We need a lid for the dry cable room of a robot gear box. It lies in a recess 3.5 mm deep in the housing's end face, and nothing may stand proud of that face. Take the centre of the recess's round end as datum. The recess is a half circle of 70 mm radius toward −y, run on straight to an open edge at y = 100. Three M4 threads in its floor lie at (0, −63.5), (−60, 77.5) and (60, 77.5). The opening to be covered is a half circle of 50 mm radius run on to y = 85, with an 84 mm wide slot from there to the edge. The lid carries no load beyond a hand's push. It keeps splash and swarf off the cables and comes off for cable work. Quantity: 400 a year.

A flat plate is enough, so it is laser cut from 5052 sheet and needs no tool. The sheet is 3 mm thick. Its tolerance can add about 0.1 mm and paint about 0.06 mm a side, so the painted lid is 3.22 mm at most and stays 0.28 mm below the face in the 3.5 mm recess. A 3.42 mm sheet would leave only 0.08 mm for tolerance and paint, and could stand 0.14 mm proud.

The outline follows the recess with a gap of 0.5 mm all round, so a painted edge still drops in. At the open side it stops 0.5 mm short of the housing's edge and cannot hold the housing off its neighbour.

The three holes are 4.5 mm, countersunk at 90° to 9 mm, so the M4 heads end flush. The countersink is 2.25 mm deep and leaves 0.75 mm of straight hole under it. The plate is flat on both faces, with no rim or ribs, because it rests on the recess floor round the opening. It has no gasket, so it sheds splash but is not tight.

The model, in CadQuery:

```python
"""Cover."""

import cadquery as cq

CLEAR = {4: 4.5}
FLAT_Y = 100
RECESS_R = 70
COVER_SCREWS = [(0, -63.5), (-60, 77.5), (60, 77.5)]
COVER_T, COVER_GAP, COVER_SINK = 3, 0.5, 9  # the recess is 3.5 deep: room for the sheet's tolerance and paint


radius, back = RECESS_R - COVER_GAP, FLAT_Y - COVER_GAP

result = (
    cq.Workplane("XY")
    # half a circle toward -y, run on straight to y = back
    .moveTo(-radius, 0)
    .threePointArc((0, -radius), (radius, 0))
    .lineTo(radius, back)
    .lineTo(-radius, back)
    .close()
    .extrude(COVER_T)
    .faces(">Z")
    .workplane(origin=(0, 0, COVER_T))
    .pushPoints(COVER_SCREWS)
    .cskHole(CLEAR[4], COVER_SINK, 90)
)
```
